At the drive end of a linear slide, a plate closes the base and carries the motor's plate, the belt's cover and one end of the top cover. Heights count from the slide's mounting face, distances rearward from the base's end.

The base has M3 threads at ±63 mm, height 39; M5 at ±61.5, height 7.5; M5 at ±27, height 6.5; and two 4 mm dowels at ±15, height 6.5. The motor's plate lies against our rear face at 12 mm. It shares the dowels and the M5 at ±27, and needs two more M5 at ±27, height 20. The belt cover needs M4 at ±28, height 37. The top cover rests at height 69 on two M4, at ±25, 4 mm from the base.

A 46 mm bearing cap reaches into the plate at height 37, its shaft right through; neither may touch. The hanging drive weighs about 2 kg and peaks at 1.9 N m. Body width is 135 mm. We need 1,200 a year.

The loads are small; the work lies in bringing many holes into register. A plate milled from 6061-T6, with outline and through holes cut from the rear in one clamping, does that. Afterwards the round dowel hole's 0.3 mm lead-in is countersunk from the front, and the top cover's two M4 are drilled and tapped from above. Its 12 mm thickness is set by where the motor's plate lies, and gives full M5 and M4 threads right through.

The outline fills the body's 135 mm at the hips and narrows to the top cover's seat at height 69, where two M4 threads go down from above.

One dowel passes a close round hole. The other passes a slot, so the pair sets position and angle without binding on its spacing. The M5 at ±27, height 6.5, get plain holes, because those screws run through from the motor's plate into the base.

A 47 mm bore leaves 0.5 mm round the bearing cap. The outer screws' heads are sunk flush.

The part in build123d (millimetres):

```python
"""End plate, drawn lying down: x across the slide, y the height, z rearward from the base's end."""

import math
from build123d import *

PITCH = {3: 0.5, 4: 0.7, 5: 0.8, 6: 1.0}
CORE = {3: 2.5, 4: 3.3, 5: 4.2, 6: 5.0}
CLEAR = {3: 3.4, 4: 4.5, 5: 5.5, 6: 6.6}
SINK = {3: 6.0, 4: 7.5, 5: 9.0, 6: 11.0}
DRILL_POINT = 140
RUN_OUT = 3  # pitches of drilled hole under a blind thread
LEAD_IN = 0.5
DOWEL_FREE = 4.02
SCREW_H = 37
BASE_W = 135
SIDE = BASE_W / 2
BEVEL_H = 43.5
FOOT_H = 5.3
RELIEF_H = 1.5
PORT_HIGH, PORT_LOW = (63, 39), (61.5, 7.5)  # screws in the base's ends
COVER_L = 802
COVER_GAP = 0.5  # play at each sawn end
COVER_SEAT_H = 69
COVER_SCREW_END = 7.5
COVER_SCREW_Y = 25
COVER_THREAD = 10.5
PLATE_T, PLATE_BORE = 12, 47
END_SINK_M3, END_SINK_M5 = 3.3, 5.5
BOX_SCREW_Y = 28
LAP_SCREW_Y = 27
LAP_SCREW_LOW = 6.5
LAP_SCREW_HIGH = 20
LAP_DOWEL_Y = 15
LAP_SLOT_W = 4.1
LAP_SLOT_PLAY = 1
DOWN = (Align.CENTER, Align.CENTER, Align.MAX)
FLIP = Rot(180, 0, 0)


def both(*spots):
    """Each spot, and its mirror image across the first coordinate."""
    return [(side * a, b) for a, b in spots for side in (-1, 1)]


def rows(xs, y):
    return [(x, side * y) for side in (-1, 1) for x in xs]


def whole(half):
    """A symmetric outline from its right half; a corner is (across, height) or (across, height, radius)."""
    return [*half, *[(-p[0], *p[1:]) for p in reversed(half)]]


END_PLATE_OUTLINE = whole([(66.3, RELIEF_H), (SIDE, FOOT_H), (SIDE, BEVEL_H), (55, 60.3), (43.5, 60.3, 3.2), (43.5, 66.8), (35, COVER_SEAT_H)])
LAP_LOW_SPOTS, LAP_HIGH_SPOTS, LAP_DOWELS = both((LAP_SCREW_Y, LAP_SCREW_LOW)), both((LAP_SCREW_Y, LAP_SCREW_HIGH)), both((LAP_DOWEL_Y, LAP_SCREW_LOW))
BOX_HIGH_SPOTS = both((BOX_SCREW_Y, SCREW_H))
COVER_X = PLATE_T - COVER_GAP
COVER_SCREW_X = (COVER_X - COVER_SCREW_END, COVER_X - COVER_L + COVER_SCREW_END)


def profile(corners):
    """A sketch through corners, rounded where they give a radius."""
    with BuildSketch() as sketch:
        Polygon(*[p[:2] for p in corners], align=None)
        for radius in sorted({p[2] for p in corners if len(p) > 2}):
            fillet([v for v in sketch.vertices() if any(p[2:] == (radius,) and math.dist((v.X, v.Y), p[:2]) < 1e-4 for p in corners)], radius)
    return sketch.sketch


def turned(*corners):
    """A solid of revolution about z through (radius, z) corners."""
    with BuildPart() as solid:
        with BuildSketch(Plane.XZ):
            Polygon(*corners, align=None)
        revolve(axis=Axis.Z)
    return solid.part


def point(d):
    """The length of a drill's point."""
    return d / 2 / math.tan(math.radians(DRILL_POINT / 2))


def drill_depth(m, deep):
    return deep + RUN_OUT * PITCH[m]


def tapped(m, deep):
    """A blind thread at each location, over its tap drill."""
    end = drill_depth(m, deep)
    add(turned((0, 0), (m / 2, 0), (m / 2, -deep), (CORE[m] / 2, -deep), (CORE[m] / 2, -end), (0, -end - point(CORE[m]))), mode=Mode.SUBTRACT)


def reamed(d, deep, blind=True, run_out=1.0):
    """A dowel hole with a lead-in at each location."""
    pilot = round(d) - 0.2
    floor = [(pilot / 2, -deep), (pilot / 2, -deep - run_out), (0, -deep - run_out - point(pilot))] if blind else [(0, -deep)]
    add(turned((0, 0), (d / 2 + 0.3, 0), (d / 2, -0.3), (d / 2, -deep), *floor), mode=Mode.SUBTRACT)


def drilled(d, deep):
    Cylinder(d / 2, deep, align=DOWN, mode=Mode.SUBTRACT)


def sunk(m, sink, deep):
    """A counterbored hole for a cap screw at each location."""
    drilled(CLEAR[m], deep)
    drilled(SINK[m], sink)


def bored(d, deep, edge=LEAD_IN):
    """A seat with a lead-in at each location."""
    add(turned((0, 0), (d / 2 + edge, 0), (d / 2, -edge), (d / 2, -deep), (0, -deep)), mode=Mode.SUBTRACT)


def on(plane, spots):
    return Locations(*[plane * Pos(a, b) for a, b in spots])


def level(h):
    """The face of a lying block that looks up at height h; spots on it are (station, across)."""
    return Plane((0, h, 0), (0, 0, 1), (0, 1, 0))


rear = Plane.XY.offset(PLATE_T)
with BuildPart() as plate:
    with BuildSketch():
        add(profile(END_PLATE_OUTLINE))
    extrude(amount=PLATE_T)
    with on(rear, [(0, SCREW_H)]):
        bored(PLATE_BORE, PLATE_T)
    with on(rear, both(PORT_HIGH)):
        sunk(3, END_SINK_M3, PLATE_T)
    with on(rear, both(PORT_LOW)):
        sunk(5, END_SINK_M5, PLATE_T)
    with on(rear, LAP_LOW_SPOTS):
        drilled(CLEAR[5], PLATE_T)
    with on(rear, LAP_HIGH_SPOTS):
        drilled(5, PLATE_T)
    with on(rear, BOX_HIGH_SPOTS):
        drilled(4, PLATE_T)
    with Locations(Pos(*LAP_DOWELS[0], 0) * FLIP):
        reamed(DOWEL_FREE, PLATE_T, blind=False)
    with BuildSketch():
        with Locations(LAP_DOWELS[1]):
            SlotCenterToCenter(LAP_SLOT_PLAY, LAP_SLOT_W)
    extrude(amount=PLATE_T, mode=Mode.SUBTRACT)
    with on(level(COVER_SEAT_H), rows([COVER_SCREW_X[0]], COVER_SCREW_Y)):
        tapped(4, COVER_THREAD)

result = plate.part
```
